We need a permanent pivot pin for the top of a scissor jack, 400,000 a year. It holds an arm between the two walls of the saddle. The arm swings through 81 degrees and must stay free.

Counting from the inner face of the rear wall: that wall is 3.42 mm thick and has an 8.2 mm hole. The front wall's inner face is 35.0 mm away; it is also 3.42 mm thick, with a 9.2 mm hole. The arm between them is 34.2 mm wide and has 9.2 mm holes.

The arm presses with up to 5,550 N, half on each side. Fitting the pin must bend neither wall, although the distance between the walls scatters by about 0.27 mm either way. The pin goes in from the front, and the rear is open to a tool. It lives in a damp boot.

Fastening to one wall only is what keeps the saddle straight, so this is a shoulder rivet. Its 9 mm shank steps down to an 8 mm stem, and the step seats on the rear wall's inner face. The tail, 10.5 mm across, is spread outside that wall. The wall is gripped between step and tail, and the arm isn't squeezed.

From the step's seat to the front wall's outer face is 35.04 + 3.42 = 38.46 mm. The shank is 38.76 mm long, so the 14 mm head stands 0.3 mm off the front wall. That is just more than the 0.27 mm scatter, so the head never seats first and setting doesn't pull the walls together.

Shear in the stem is 2,775 / 50.3 = 55 MPa, low enough for soft C10C wire, which the tail needs in order to spread without cracking. The rivet is cold-headed in two blows and painted black.

The part in CadQuery (millimetres):

```python
"""Saddle rivet, as set: z counts from midway between the saddle's walls toward the front; the rear wall's inner face is at z = -17.52."""

import cadquery as cq

T = 2.28                            # sheet of arms and base, 13 gauge
GAP = 0.4
COLLAR_H = 1.2                      # drawn collars in the ears space the lower arm from the upper
LOWER_HALF = 21
UPPER_HALF = LOWER_HALF - T - COLLAR_H - GAP
SADDLE_T = 3.42                     # 10 gauge, as the whole load bears on its top
SADDLE_HALF = UPPER_HALF + GAP + SADDLE_T
RIVET_D = 9
HEAD_D, HEAD_H, HEAD_R = 14, 2.5, 0.6
TAIL_D, TAIL_H, TAIL_CHAMFER = 10.5, 3, 1.6
STEM_D = 8
HEAD_RELIEF = 0.3                   # under a saddle rivet's head, so that only the step seats and setting bends no wall
half = SADDLE_HALF
wall = SADDLE_T
relief = HEAD_RELIEF

under_head = cq.Workplane("XY", origin=(0, 0, half + relief))

result = (
    under_head.circle(HEAD_D / 2).extrude(HEAD_H)
    .union(under_head.circle(RIVET_D / 2).extrude(-(2 * half + relief - wall)))
    .union(under_head.circle(STEM_D / 2).extrude(-(2 * half + relief)))
    .union(cq.Workplane("XY", origin=(0, 0, -half)).circle(TAIL_D / 2).extrude(-TAIL_H))
    .faces(">Z").edges().fillet(HEAD_R)
    .faces("<Z").edges().chamfer(TAIL_CHAMFER)
)
```
